This is the front, sides and front top of the housing over a laboratory robot's long axis, and it must come off forward for service while the axis stays in place. Take the deck's top and the housing's front as datum: the deck is 480 mm wide, with an M3 thread in each side 21 mm back and 13 mm down, and a foam strip lies 2.7 to 8.7 mm back, 1.2 mm proud. A neck 52 mm wide, 18 to 36 mm back, rises through the top and travels until its edges are 196 mm from the middle; a 13.5 mm bore from side to side, centred 27 mm back and 273 mm up, lets the guard bar pass through it. The neck carries a head that hangs before the housing and can be run 280 mm ahead of it. Parts inside reach 273 mm up and to 5 mm behind the front. A finger-guard bar, 10 mm wide and centred 27 mm back, hangs from the shell at 196.5 mm either side, a separate strip 403 mm wide closes the top from 37 mm back, and the rear panel closes the housing at 111.8 mm with screws at (±231, 14) and (±220, 266). It is wiped with ethanol, carries no drive load, and 200 are made a year.

To slide off past a neck that stays put, the top must be open to the rear. The opening starts 17 mm back and is 404 mm wide, which leaves the neck 6 mm at each end of its travel.

I use 1.2 mm DC01 steel, laser-cut, bent and powder-coated. At equal thickness steel is about three times as stiff as aluminium, which helps a front this wide.

The top stands at 276 mm, 1.8 mm clear of the parts inside. A 9 mm hem at the foot presses the foam flush with the deck. The sides run 37 mm down past the deck's top and take its two side screws. They stand 481 mm apart inside. At 480 mm, exactly the deck's width, about 0.1 mm of powder on each would make them bind on it; the added 1 mm leaves 0.4 mm a side over the powder while the shell slides, and the side screws then draw the thin skirts in. Flanges of 18 mm at the rear hold pressed-in nuts for the panel, and one has a hole for an earth stud.

Two tongues, 11 mm long, reach into the slot's ends and carry the bar. At each end of its travel the neck's bore runs 5 mm over a tongue, 0.9 mm clear of it, so the neck is run to the middle first. The bar's two screws then come out, and the bar stays in the neck while the shell slides off. Each bend stops short of the corners, so that the folds do not collide.

The model, in FreeCAD:

```python
"""Housing shell. Open to the rear between the ends of its top: with the head run to the front, it is lifted 1.5 mm over the foam, slides forward and frees the X drive."""

import FreeCAD as App
import Part
from FreeCAD import Vector

CLEAR = {2.5: 2.9, 3: 3.4, 4: 4.5, 5: 5.5, 6: 6.6}
CLINCH_HOLE = 4.2
SHEET = 1.2
HOUSING_D, HOUSING_H, HOUSING_SKIRT = 113, 276, 37
DECK_HALF = 240
SIDE_PLAY = 0.5  # between the deck and each side: room for powder, so that the shell slides
DECK_REAR = HOUSING_D - SHEET
SHELL_EARTH = (231, 40)
SIDE_SCREW = (21, -13)
TOP_SLOT_HALF = 202
TOP_SLOT_Y = (17, 37)
SLOT_BAR_W = 10
SLOT_BAR_Y = sum(TOP_SLOT_Y) / 2
SLOT_TONGUE = 11
SLOT_BAR_SCREWS = [(side * (TOP_SLOT_HALF - SLOT_TONGUE / 2), SLOT_BAR_Y) for side in (-1, 1)]
RETURN_W, RETURN_H, HEM = 18, 50, 9  # flanges for the rear panel and along free edges
SHELL_NUTS = [(-231, 14), (231, 14), (-220, 266), (220, 266)]
WAYS = {"+x": Vector(1, 0, 0), "-x": Vector(-1, 0, 0), "+y": Vector(0, 1, 0), "+z": Vector(0, 0, 1)}


def face(way, level, points):
    """Places on the face that looks toward way; each point gives the two other coordinates, in x, y, z order."""
    k = "xyz".index(way[1])
    return [(Vector(*p[:k], level, *p[k:]), WAYS[way]) for p in points]


def both(half):
    return (-half, half)


def around(middle, width):
    return (middle - width / 2, middle + width / 2)


def slab(x, y, z):
    """A block between limits."""
    x, y, z = sorted(x), sorted(y), sorted(z)
    return Part.makeBox(x[1] - x[0], y[1] - y[0], z[1] - z[0], Vector(x[0], y[0], z[0]))


def bored(places, d, depth):
    """Holes from the face inward."""
    return [Part.makeCylinder(d / 2, depth, origin, way * -1) for origin, way in places]


def clearance(places, m, thickness):
    """Screw holes."""
    return bored(places, CLEAR[m], thickness)


def folded(along, span, path, t):
    """Sheet along a right-angled path of left turns, which is its outer skin; the metal lies to the left."""
    axis = WAYS["+" + along]
    if along == "x":
        path = [Vector(span[0], u, v) for u, v in path]
    else:
        path = [Vector(u, v, span[0]) for u, v in path]
    ways = [(b - a).normalize() for a, b in zip(path, path[1:])]
    lefts = [axis.cross(w) * t for w in ways]
    shifts = [lefts[0], *(a + b for a, b in zip(lefts, lefts[1:])), lefts[-1]]
    other = [p + s for p, s in zip(path, shifts)]

    outline = path + other[::-1]
    bends = len(path) - 2
    radii = [0] + [2 * t] * bends + [0, 0] + [t] * bends + [0]
    edges, here = [], outline[-1]
    for k, (p, r) in enumerate(zip(outline, radii)):
        start = p + (outline[k - 1] - p).normalize() * r
        end = p + (outline[(k + 1) % len(outline)] - p).normalize() * r
        edges.append(Part.LineSegment(here, start).toShape())
        if r:
            centre = start + end - p
            middle = centre + (p - centre).normalize() * r
            edges.append(Part.Arc(start, middle, end).toShape())
        here = end
    return Part.Face(Part.Wire(edges)).extrude(axis * (span[1] - span[0]))


inside = DECK_HALF + SIDE_PLAY
out, bend = inside + SHEET, 2 * SHEET
free, brow = inside - SHEET - 1, HOUSING_H - bend - 1  # each bend stops short of the corner

sheets = [
    folded("z", (bend + 1, brow), [(-out, 20), (-out, 0), (out, 0), (out, 20)], SHEET),
    folded("x", both(free), [(20, HOUSING_H), (0, HOUSING_H), (0, 0), (HEM, 0)], SHEET),
    slab(both(out), (bend + 1, DECK_REAR - bend - 1), (HOUSING_H - SHEET, HOUSING_H)),
    folded("x", both(free), [(DECK_REAR, HOUSING_H - RETURN_W), (DECK_REAR, HOUSING_H), (DECK_REAR - 20, HOUSING_H)], SHEET),
]
for side in (-1, 1):
    wall = (side * inside, side * out)
    sheets += [
        slab(wall, (bend + 1, DECK_REAR - bend - 1), (-HOUSING_SKIRT, HOUSING_H - SHEET - 0.2)),
        slab(wall, (0, DECK_REAR), (-HOUSING_SKIRT, -0.5)),
        slab(wall, (20, DECK_REAR), (RETURN_H + 1.5, HOUSING_H - SHEET - 0.2)),
        folded("z", (1, RETURN_H), [(side * out, DECK_REAR - 20), (side * out, DECK_REAR), (side * (out - RETURN_W), DECK_REAR)][::side], SHEET),
    ]
shell = sheets[0].multiFuse(sheets[1:]).removeSplitter()
shell = shell.cut(slab(both(TOP_SLOT_HALF), (TOP_SLOT_Y[0], HOUSING_D + 5), (HOUSING_H - RETURN_W, HOUSING_H)))

tongues = []
for side in (-1, 1):  # a tongue at each end of the slot carries the bar
    tongues.append(slab((side * TOP_SLOT_HALF, side * (TOP_SLOT_HALF - SLOT_TONGUE)), around(SLOT_BAR_Y, SLOT_BAR_W), (HOUSING_H - SHEET, HOUSING_H)))
shell = shell.multiFuse(tongues).removeSplitter()

holes = clearance(face("+z", HOUSING_H, SLOT_BAR_SCREWS), 3, SHEET)
holes += bored(face("+y", DECK_REAR, SHELL_NUTS), CLINCH_HOLE, SHEET)
holes += bored(face("+y", DECK_REAR, [SHELL_EARTH]), 4, SHEET)
holes += clearance(face("+x", out, [SIDE_SCREW]) + face("-x", -out, [SIDE_SCREW]), 3, SHEET)
shell = shell.cut(holes)

result = shell
Part.show(result)
```
